Under a spraying drone's tank runs a keel, 58 mm wide at its foot, with four threaded M5 bosses. The pump hangs from them, and a small ground radar has to hang beside it. This part gives the radar its hold without new holes in the tank.

The datum is the middle of the four bosses, x forward across the keel and y along it. The bosses are at (±15, ±29), with 16 mm faces. The pump's foot, 44 x 72 mm, is screwed up against them. The radar's carrier stands on two M3 threaded posts, 5.5 mm across flats, at (48, -43) and (48, -15), their feet level with the boss faces. Carrier and radar weigh about 90 g, centred near x = 85. Landings reach 2.5 g, and the place is wet with chemicals. One for each of 150 machines a year.

The pump's own screws can hold this part too, so it is a flat plate clamped between the bosses and the pump's foot, with an extension to the radar's posts. It adds only its thickness to the pump's drop.

I rout it from 2.5 mm phenolic laminate, which doesn't corrode. The load is small: 90 g at 2.5 g is 2.2 N, about 60 mm beyond the pump's foot. That makes 0.13 N m, or some 2 MPa where the extension begins.

Under the keel the plate is 48 mm wide, which covers the pump's foot and the boss faces and stays inside the keel's 58 mm. Toward the radar it widens to x = 54, 6 mm past the posts, and a slanted edge leads the load back into the main part. The holes are 5.5 mm for the four pump screws and 3.4 mm for the posts.

The part in build123d (millimetres):

```python
"""Pump plate. Lies between keel and pump, and carries the radar.

The middle of the four bosses is at (0, -77) here; z = 0 is the face on the pump's foot, and z points up to the keel.
"""

import math
from build123d import *

PLATE = 2.5
CLEAR = {2.5: 2.9, 3: 3.4, 4: 4.5, 5: 5.5}
KEEL_X = 29
PUMP_Y = -77
PUMP_FEET = (15, 29)
RADAR_Y = -106
RADAR_POST_X = 48
RADAR_POSTS = 14


def quartered(x, y):
    return [(x, y), (-x, y), (-x, -y), (x, -y)]


def rounded_edges(corners, closed=True):
    """Lines and tangent arcs through corners (point, radius)."""
    stations = []
    for k, (here, radius) in enumerate(corners):
        if not radius:
            stations.append((here, None, here))
            continue
        back, on = (corners[k - 1][0] - here).normalized(), (corners[(k + 1) % len(corners)][0] - here).normalized()
        half = math.radians(back.get_angle(on)) / 2
        reach = radius / math.tan(half)
        stations.append((here + back * reach, here + (back + on).normalized() * (radius / math.sin(half) - radius), here + on * reach))
    edges = []
    for k, (start, middle, end) in enumerate(stations):
        if middle is not None:
            edges.append(Edge.make_three_point_arc(start, middle, end))
        following = stations[(k + 1) % len(stations)][0]
        if (closed or k + 1 < len(stations)) and (following - end).length > 1e-6:
            edges.append(Edge.make_line(end, following))
    return edges


def outline(*corners):
    """A face through corners (x, y) or (x, y, radius)."""
    return Face(Wire(rounded_edges([(Vector(c[0], c[1]), c[2] if len(c) > 2 else 0) for c in corners])))


PUMP_SCREWS = [(x, PUMP_Y + y) for x, y in quartered(*PUMP_FEET)]
RADAR_POST_HOLES = [(RADAR_POST_X, RADAR_Y + y) for y in (-RADAR_POSTS, RADAR_POSTS)]

side, front, near, far = KEEL_X - 5, RADAR_POST_X + 6, RADAR_Y - RADAR_POSTS - 6, PUMP_Y + PUMP_FEET[1] + 9
with BuildPart() as plate:
    with BuildSketch():
        add(outline((-side, near, 5), (front, near, 4), (front, RADAR_Y + RADAR_POSTS + 8, 4), (side, far - 20, 10), (side, far, 5), (-side, far, 5)))
        for d, places in ((5, PUMP_SCREWS), (3, RADAR_POST_HOLES)):
            with Locations(*places):
                Circle(CLEAR[d] / 2, mode=Mode.SUBTRACT)
    extrude(amount=PLATE)

result = plate.part
```
